Outlet, drain and air vent of a drone's liquid tank each need a threaded port. One piece is to serve all three.

- Tank: HDPE with a 3 mm wall and a 17 mm hole at each port.
- Fittings: G1/4 male, thread 8 mm long, sealed by an O-ring under a 17 mm hexagon or round collar.
- Outlet and drain lie on sloping faces, 17 mm up from the tank's lower corner, whose rounding takes the first 5 mm.
- The vent comes up through a 25 mm hole in a 2 mm deck, which lies 4 mm above the tank. Its fitting must seat no lower than the deck's top.
- Pressure is only the liquid's own head.
- Crop chemicals; fittings come off for cleaning.
- 180 a year.

The vent sets the height: 4 mm of gap and 2 mm of deck make a flange 6 mm high, so the fitting's hexagon seats level with the deck's top. At 22 mm across, the flange passes the deck's hole with 1.5 mm all round. On the sloping faces it starts 17 - 11 = 6 mm from the corner, just clear of the rounding.

With the 3 mm spigot, the G1/4 thread is 9 mm long, so an 8 mm fitting never stands into the tank. The spigot is 16.9 mm for the 17 mm hole and keeps nearly 2 mm of wall round the thread.

HDPE lets it be spin-welded to the tank. It is turned from bar, with spigot and thread cut in one chucking, and the outer face, on which the O-ring seals, is faced in a second.

The model, in CadQuery:

```python
"""Port boss."""

import cadquery as cq

G14_D = 13.16
TANK_WALL = 3
WELD_PLAY = 0.1
PORT_D = 22
PORT_T = 6
PORT_SPIGOT = 17

r = (PORT_SPIGOT - WELD_PLAY) / 2

result = (
    cq.Workplane("XZ")
    .polyline([
        (G14_D / 2, -TANK_WALL),
        (r - 0.3, -TANK_WALL),
        (r, 0.3 - TANK_WALL),
        (r, 0),
        (PORT_D / 2, 0),
        (PORT_D / 2, PORT_T),
        (G14_D / 2, PORT_T),
    ])
    .close()
    .revolve(360, (0, 0), (0, 1))
)
```
